Please design the hub of a drive wheel for an indoor tug; 1,200 a year. A polyurethane tyre will be moulded onto it, 150 across, 50 wide and 8 thick, and must never creep or peel.

Measure from the gearbox's mounting face outward. The shaft is 20 across, with a shoulder at 4 and its end at 40. It has a 6 x 6 x 28 key with rounded ends, standing 2.5 proud and centred at 22, and an M6 thread in its end for a bolt and a 30 mm washer. The tyre's middle plane is at 40.

A suspension plate covers the gearbox face out to 12, with a 60 mm bore round the shaft. Four screw heads, 10.5 across on a 70 circle, stand on it out to 15.3.

The wheel carries 1.1 kN, and the drive can peak at 51 N m in either direction.

The tyre's middle lies at the very end of the shaft, so the hub has to be dished. Its boss reaches inward through the 60 mm bore to the shaft's shoulder. It ends at 41, 1 mm past the shaft, so the washer clamps the hub and not the shaft.

That shape would waste most of a solid bar, so it is sand-cast in ductile iron. The 10 mm web sits 10 mm inboard of the tyre's middle, where the mould parts. Boss and rim slope 3 degrees away from it. The 9 mm rim passes outside the screw heads.

Rim, faces and bore are turned, and the keyway is broached. At 51 N m the key pushes with 5.1 kN on 2.5 x 22 mm, or 93 MPa, which the iron bears.

The rim is 134 across. Two grooves, 6 wide and 1.5 deep, lock the tyre sideways. Twelve holes, 7 across and 3 deep, keep it from creeping round. Against peeling, the turned rim is blasted and primed before moulding, so that the polyurethane bonds to it.

The model, in build123d:

```python
"""Wheel hub. Its boss reaches through the suspension plate to the shaft's shoulder.
z = 0 is the tyre's middle plane, 40 out from the gearbox's mounting face; z points outward."""

import math
from build123d import *

TRACK, WHEEL_D, WHEEL_W, TREAD_T = 580, 150, 50, 8
ARM_X = 256
ARM_T = 12
SHAFT_D = 20
SHAFT_FROM = 4
SHAFT_TO = 40
GEAR_X = ARM_X - ARM_T / 2
HUB_D, HUB_BOSS_D, HUB_RIM_T, HUB_WEB_T, HUB_WEB_Z = WHEEL_D - 2 * TREAD_T, 44, 9, 10, -10
RIM_GROOVE_Z, RIM_GROOVE_W, RIM_GROOVE_DEEP, RIM_HOLES, RIM_HOLE_D, RIM_HOLE_DEEP = 14, 6, 1.5, 12, 7, 3  # they key the tread to the rim
KEY_W = 6
KEY_PROUD = 2.8
SIDES = (1, -1)


def tan(degrees):
    return math.tan(math.radians(degrees))


def pair(place, dx=0, dy=0):
    return [(place[0] + s * dx / 2, place[1] + s * dy / 2) for s in SIDES]


def ring(d, count, start=45):
    """Holes on a pitch circle."""
    return [(d / 2 * math.cos(a), d / 2 * math.sin(a)) for a in (math.radians(start + 360 * k / count) for k in range(count))]


def outline(corners, plane=Plane.XY):
    """A face through corners (x, y) or, rounded, (x, y, radius)."""
    with BuildSketch() as sketch:
        area = sum(a[0] * b[1] - a[1] * b[0] for a, b in zip(corners, [*corners[1:], corners[0]]))
        Polygon(*[c[:2] for c in (corners if area > 0 else corners[::-1])], align=None)
        for x, y, r in (c for c in corners if len(c) > 2 and c[2]):
            fillet(sketch.vertices().sort_by_distance((x, y, 0))[0], r)
    return plane * sketch.sketch


def turned(corners):
    """The half section (radius, z) of a round piece."""
    return outline(corners, Plane.XZ)


def at(x, y, z, way=(0, 0, 1), x_dir=None):
    """The place whose z axis points that way."""
    return Plane((x, y, z), x_dir=x_dir or ((0, 1, 0) if way[0] else (1, 0, 0)), z_dir=way).location


POINT = tan(31)  # of a 118 degree drill
HUB_IN, HUB_OUT = GEAR_X + SHAFT_FROM - TRACK / 2, GEAR_X + SHAFT_TO + 1 - TRACK / 2  # the boss, from the wheel's middle


def hub_section(stock=0):
    """The casting's half section, with so much stock on the faces that are turned; the flask parts in the middle of its web."""
    rim, boss, w, web, lean, mid = HUB_D / 2 - HUB_RIM_T, HUB_BOSS_D / 2, WHEEL_W / 2 + stock, HUB_WEB_T / 2, tan(3), HUB_WEB_Z
    low, high, outer = HUB_IN - stock, HUB_OUT + stock, HUB_D / 2 + stock
    crown = [(outer, -w), (outer + (w - mid) * tan(1.5), mid), (outer, w)] if stock else [(outer, -w), (outer, w)]
    return [(0, low), (boss + (low - mid) * lean, low), (boss - web * lean, mid - web, 4), (rim + web * lean, mid - web, 4), (rim + (w + mid) * lean, -w), *crown,
            (rim + (w - mid) * lean, w), (rim + web * lean, mid + web, 4), (boss - web * lean, mid + web, 4), (boss - (high - mid) * lean, high), (0, high)]


RIM_HOLES_AT = ring(HUB_D, RIM_HOLES, 15)

r, h = HUB_D / 2, RIM_HOLE_D / 2
peg = revolve(turned([(0, 1), (h, 1), (h, -RIM_HOLE_DEEP), (0, -RIM_HOLE_DEEP - h * POINT)]), Axis.Z)
with BuildPart() as hub:
    revolve(turned(hub_section()))
    with BuildSketch(Plane.XZ):
        with Locations(*pair((r, 0), dy=2 * RIM_GROOVE_Z)):
            Rectangle(2 * RIM_GROOVE_DEEP, RIM_GROOVE_W)
    revolve(axis=Axis.Z, mode=Mode.SUBTRACT)
    with Locations(*[at(x, y, 0, (x, y, 0), (0, 0, 1)) for x, y in RIM_HOLES_AT]):
        add(peg, mode=Mode.SUBTRACT)
    Hole(SHAFT_D / 2)
    chamfer(hub.edges().filter_by(GeomType.CIRCLE).filter_by(lambda e: abs(e.radius - SHAFT_D / 2) < 0.01), 0.5)
    Box(SHAFT_D / 2 + KEY_PROUD, KEY_W, 2 * WHEEL_W, align=(Align.MIN, Align.CENTER, Align.CENTER), mode=Mode.SUBTRACT)

result = hub.part
```
